- Seals a lid to the rim of a glass vacuum chamber. Nothing clamps the lid: it starts sealing under its own 5 N, and then the atmosphere presses it down.
- Rim: flat ground glass, 264 × 100 outside, 240 × 76 inside.
- The seal lives in a channel in the lid's underside: 266.4 × 102.4 outside, 237.6 × 73.6 inside, corners of radius 2, depth 6.8. The channel's sides must still overlap the rim by 2 mm or more, to locate the lid.
- It must stay in the channel when the lid is lifted, and come out for washing.
- Load: 66 kPa below atmosphere, released after every batch.
- Vapour and splashes of methanol, acetonitrile and ethanol; 5 to 40 °C.
- 500 a year.

With only 5 N to start the seal, solid rubber would be too stiff. Closed-cell polyethylene foam of 70 kg/m³ yields to a light lid, doesn't let air through its cells and stands the solvents.

Under vacuum the load is 0.066 × 252 × 88 = 1.46 kN on 8,160 mm² of rim, or 0.18 MPa. Foam of this density takes about 0.1 MPa at 25% squeeze and 0.2 MPa at 50%, so I expect about 45%, to be tested.

A 4 mm sheet then settles to 2.2 mm. The channel overlaps the rim by 2.8 mm at rest and 4.6 mm under vacuum.

The frame is die cut in one piece, so there is no joint to leak. It is 0.4 mm larger than the channel on every side: a 15.2 mm strip in a 14.4 mm channel. That grip holds it without glue, and it peels out for washing.

CAD program (CadQuery, mm):

```python
"""Gasket."""

import cadquery as cq

CHAMBER_L = 264
CHAMBER_W = 100
WALL = 12
CHANNEL_PLAY = 1.2
CHANNEL_R = 2
GASKET_T = 4
GASKET_GRIP = 0.4
INSIDE_L = CHAMBER_L - 2 * WALL
INSIDE_W = CHAMBER_W - 2 * WALL


def channel(grow=0):
    """Outline of the lid's channel and of the gasket in it."""
    play = CHANNEL_PLAY + grow
    inside = (
        cq.Sketch()
        .rect(INSIDE_L - 2 * play, INSIDE_W - 2 * play)
        .vertices()
        .fillet(CHANNEL_R)
        .reset()
    )
    return (
        cq.Sketch()
        .rect(CHAMBER_L + 2 * play, CHAMBER_W + 2 * play)
        .vertices()
        .fillet(CHANNEL_R)
        .reset()
        .face(inside, mode="s")
    )


result = cq.Workplane("XY").placeSketch(channel(GASKET_GRIP)).extrude(GASKET_T)
```
